Three sheet covers sit end to end on a robot's steel lid and must come off for service. One of these parts runs along each side and holds the covers' lower edges.

- Covers: 2 mm sheet, inner face 220 mm from the lid's centreline; about 25 kg in all with their fittings.
- Screws: M6 x 10, driven from outside, 12 mm above the lid.
- Screw positions from the rearmost: 0, 70, 300, 370, 520, 670 and 860 mm.
- Fittings on the lid reach out to 200 mm from the centreline.
- The lid ends 21 mm ahead of the front screw.
- Spray, heat and knocks.
- No loose nuts: nobody can reach behind the covers.
- 400 a year.

With no access from behind, the threads must be in the part itself. Seven separate lugs would each have to be set in line on the lid; one straight bar keeps all the holes in line at once.

The bar is S355 flat, 10 by 20 mm, sawn to 915 mm, so it welds to the steel lid and is painted with it. At 10 mm thick it reaches in to 210 mm from the centreline, 10 mm clear of the fittings. An M6 x 10 screw through 2 mm of sheet then has 8 mm of thread and ends inside the bar.

The 20 mm height leaves 5 mm of steel above each hole. The bar runs 15 mm past the front screw and 40 mm past the rear one. Its holes are tapped right through.

The part in CadQuery (millimetres):

```python
"""Cover rail.

x runs forward, with the rearmost screw at 290; y = 0 is the bar's middle, 215 from the lid's centreline; z = 0 is the lid's top."""

import cadquery as cq

LID_TOP = 365
RAIL_ENDS, COVER_SCREWS, COVER_SCREW_Z = (250, 1165), [290, 360, 590, 660, 810, 960, 1150], LID_TOP + 12

rail = (
    cq.Workplane("XY", origin=(RAIL_ENDS[0], 0, 0))
    .box(RAIL_ENDS[1] - RAIL_ENDS[0], 10, 20, centered=(False, True, False))
    .copyWorkplane(cq.Workplane("XZ", origin=(0, -5, 0)))
    .pushPoints([(x, COVER_SCREW_Z - LID_TOP) for x in COVER_SCREWS])
    .hole(6)
)

result = rail
```
